A straight tailplane, 235 mm in chord and 25 mm thick, needs a support between its 0.8 mm skins about 330 mm out on each side. Measured back from the leading edge, a 20 mm spar tube has its axis at 33 mm, and the front face of a 3 mm thick rear spar stands at 162 mm. That spar has a slot for the support, 4.2 mm high. The elevator servo's 3 mm lead passes through. The whole tailplane carries 150 N over a 1 m span, far from the balance point, so every gram here costs ballast in the nose. Quantity: 200 a year.

With so little load, keeping the thin skins in shape is the main task and weight decides the rest. Birch plywood of 3 mm, cut by laser, is stiff enough and bonds well to the skins.

The rib fills only the space between the spars. Its front end is a shallow curved saddle on the back of the tube, so it goes on from behind and the tube needs no threading through a closed hole. Nothing is needed ahead of the tube, which itself fills the section there.

At the rear a tab 4 mm high and 3 mm long enters the rear spar's slot and sets the height of both pieces while the glue cures. Three 12 mm holes take out weight, and the servo's lead uses one of them. The edges follow the inside of the skins with 0.1 mm left for glue.

The model, in CadQuery:

```python
"""Tailplane rib.

The finished rib keeps the aircraft's stations: x runs aft, with the tailplane's leading edge at x = 2165.
y is the height over the chord plane, z the thickness of the sheet.
"""

import math
import cadquery as cq

BOND = 0.1  # glue line
PLAY = 0.2  # tabs in slots, tubes in bonded seats
TAIL_Y = 2165
TAIL_CHORD = 235
TAIL_THICK = 25
TAIL_WALL = 0.8
TAIL_SPAR_D = 20
TAIL_SPAR_Y = 2198
TAIL_SADDLE = 6
TAIL_RIB_TAB = 4
TAIL_RIB_T = 3
TAIL_LEAD_Y = 2260
HINGE_SPAR = 12
REAR_SPAR_T = 3
ELEVATOR_CHORD = 58
TAIL_SPAR_FACE = TAIL_Y + TAIL_CHORD - ELEVATOR_CHORD - HINGE_SPAR - REAR_SPAR_T


def steps(low, high, count):
    return [low + (high - low) * k / count for k in range(count + 1)]


def point(t, side, depth=0.0):
    """A point of the NACA four-digit outline, depth inside the skin; t runs from nose (0) to tail (1)."""
    chord, high = TAIL_CHORD - 2 * TAIL_WALL, TAIL_THICK / 2 - TAIL_WALL
    z = high * (2.969 * t - 1.26 * t ** 2 - 3.516 * t ** 4 + 2.843 * t ** 6 - 1.036 * t ** 8)
    rise = high * (2.969 - 2.52 * t - 14.064 * t ** 3 + 17.058 * t ** 5 - 8.288 * t ** 7)
    out = (TAIL_WALL - depth) / math.hypot(rise, 2 * chord * t)
    return (TAIL_Y + TAIL_WALL + chord * t * t - rise * out, (z + 2 * chord * t * out) * side)


up, down = ([point(t, side, TAIL_WALL + BOND) for t in steps(0, 0.97, 30)] for side in (1, -1))

# it begins on the back of the spar
start = TAIL_SPAR_Y + TAIL_SADDLE
stretch = (
    cq.Workplane("XY")
    .center((start + TAIL_SPAR_FACE) / 2, 0)
    .rect(TAIL_SPAR_FACE - start, 40)
    .extrude(TAIL_RIB_T)
)
tab = (
    cq.Workplane("XY")
    .center(TAIL_SPAR_FACE, 0)
    .rect(2 * REAR_SPAR_T, TAIL_RIB_TAB)
    .extrude(TAIL_RIB_T)
)
saddle = (
    cq.Workplane("XY")
    .center(TAIL_SPAR_Y, 0)
    .circle((TAIL_SPAR_D + PLAY) / 2)
    .extrude(TAIL_RIB_T)
)
holes = (
    cq.Workplane("XY")
    .pushPoints([(TAIL_LEAD_Y + y, 0) for y in (-32, 0, 36)])
    .circle(12 / 2)
    .extrude(TAIL_RIB_T)
)

result = (
    cq.Workplane("XY")
    .spline(down[:0:-1] + up)
    .close()
    .extrude(TAIL_RIB_T)
    .intersect(stretch)
    .cut(saddle)
    .cut(holes)
    .union(tab)
)
```
